This is the arm that carries one motor of a 15-inch quadcopter. Measure everything along its axis from the frame's centre.

The motor sits at 322.5 mm. It is up to 60 mm across, has four M3 screws on a 19 mm circle or four M4 on a 30 mm circle, and needs 10 mm clear for its shaft end. Two plates clamp the arm out to about 88 mm, with M4 screws at 32.5 and 67.5 mm. The root fits a socket 14.1 mm wide, with its floor at 13.95 mm, 2.5 mm corner radii and straight flanks that end at 21 mm on one side and 26 mm on the other. A 5.7 mm screw head hangs on the axis at 21.6 mm, and the arm must slide outward past it. At 33 mm a nut flange comes within 7.6 mm of the axis.

Thrust is 60 N, with 5 mm of rise allowed. The tip takes a 150 N sideways knock. Add an M3 thread at 205 mm. 1,600 a year.

Stiffness decides the section. With 255 mm from the outer screw to the motor, a bar of 24 × 10 mm in carbon-epoxy at 50 GPa rises 60 × 255³/(3 × 50,000 × 2,000) = 3.3 mm. At 8 mm thick it would rise 6.5 mm. The arm is routed from flat plate with the 0-degree plies along its length.

The root narrows to 14 mm for the socket and stays narrow to 37 mm, which also clears the nut flange. A 6 mm slot forks its end, so the arm slides off past the screw head.

At the motor the arm widens to about 31 mm, to leave more than 2.5 mm of wall outside the M4 holes. Both bolt circles lie on the diagonals round a 10.5 mm bore. The rounded tip ends 39 mm past the motor's axis, so it meets an obstacle before a 60 mm motor does. The outline is chamfered 0.4 mm on both faces.

The part in CadQuery (millimetres):

```python
"""Arm."""

import math
import cadquery as cq

ARM_T = 10
PRESS_NUT = {3: (4.6, 1.8, 7, 1.2), 4: (5.8, 3, 8, 2)}  # over the knurl, shank length, flange, flange height
M3_HOLE = 3.2
M4_HOLE = 4.2
KNURL_BITE = 0.4
M3_SEAT = round(PRESS_NUT[3][0] - KNURL_BITE, 1)
MOTOR_R = 645 / 2
ARM_W = 24
ARM_EDGE = 0.4
ROOT_R, ROOT_W, ROOT_END, ROOT_CORNER_R = 14, 14, 37, 3  # narrowed root
ROOT_FORK_R = 1  # the root is forked, so that an arm slides out past the head of a stack screw
CLAMP_R = (32.5, 67.5)
ARM_NUT_R = 205
MOTOR_CIRCLES = {M3_HOLE: 19, M4_HOLE: 30}  # outrunner bolt circles, 4 x M3 and 4 x M4
MOTOR_BORE = 10.5
HEAD_W, WAIST_W, LOBE_R = 32, 28, 4.5
LOBE_AT, WAIST_AT, FLARE_AT, FLARE_R = 11, 6.5, 27, 70  # from the motor axis
TIP_AT, TIP_R = 42.5, 3  # the tip before it is rounded
KEY_CORNER_R = 2.5
STACK = 30.5  # flight controller pattern, M3
STACK_ACCESS = 6
OUTLINE_R = 3


def rounded(corners, height):
    """A plate through corners (x, y, radius)."""
    plate = cq.Workplane("XY").polyline([c[:2] for c in corners]).close().extrude(height)
    for x, y, radius in corners:
        plate = plate.edges(cq.selectors.NearestToPointSelector((x, y, height / 2))).fillet(radius)
    return plate


def along(half):
    """Corners of the +y half, and their images in y."""
    return half + [(x, -y, r) for x, y, r in reversed(half) if y]


shoulder = ROOT_END + (ARM_W - ROOT_W) / 2
arm = rounded(along([
    (ROOT_R, ROOT_W / 2, KEY_CORNER_R), (ROOT_END, ROOT_W / 2, ROOT_CORNER_R), (shoulder, ARM_W / 2, ROOT_CORNER_R),
    (MOTOR_R - FLARE_AT, ARM_W / 2, FLARE_R), (MOTOR_R - LOBE_AT, HEAD_W / 2, LOBE_R), (MOTOR_R - WAIST_AT, WAIST_W / 2, OUTLINE_R),
    (MOTOR_R + WAIST_AT, WAIST_W / 2, OUTLINE_R), (MOTOR_R + LOBE_AT, HEAD_W / 2, LOBE_R), (MOTOR_R + TIP_AT, 0, TIP_R)]), ARM_T)

arm = arm.cut(cq.Workplane("XY").slot2D(STACK * math.sqrt(2) + STACK_ACCESS, STACK_ACCESS).extrude(ARM_T))
fork = cq.selectors.BoxSelector(
    (ROOT_R - 0.5, -STACK_ACCESS / 2 - 0.5, -1), (ROOT_R + 0.5, STACK_ACCESS / 2 + 0.5, ARM_T + 1))
arm = arm.edges("|Z").edges(fork).fillet(ROOT_FORK_R)
arm = arm.faces("|Z").edges().chamfer(ARM_EDGE)

top = cq.Workplane("XY", origin=(0, 0, ARM_T))
motor = cq.Workplane("XY", origin=(MOTOR_R, 0, ARM_T))
arm = arm.copyWorkplane(top).pushPoints([(r, 0) for r in CLAMP_R]).hole(M4_HOLE)
arm = arm.copyWorkplane(top).pushPoints([(ARM_NUT_R, 0)]).hole(M3_SEAT)
arm = arm.copyWorkplane(motor).pushPoints([(0, 0)]).hole(MOTOR_BORE)
for hole, circle in MOTOR_CIRCLES.items():
    arm = arm.copyWorkplane(motor).polarArray(circle / 2, 45, 360, 4).hole(hole)

result = arm
```
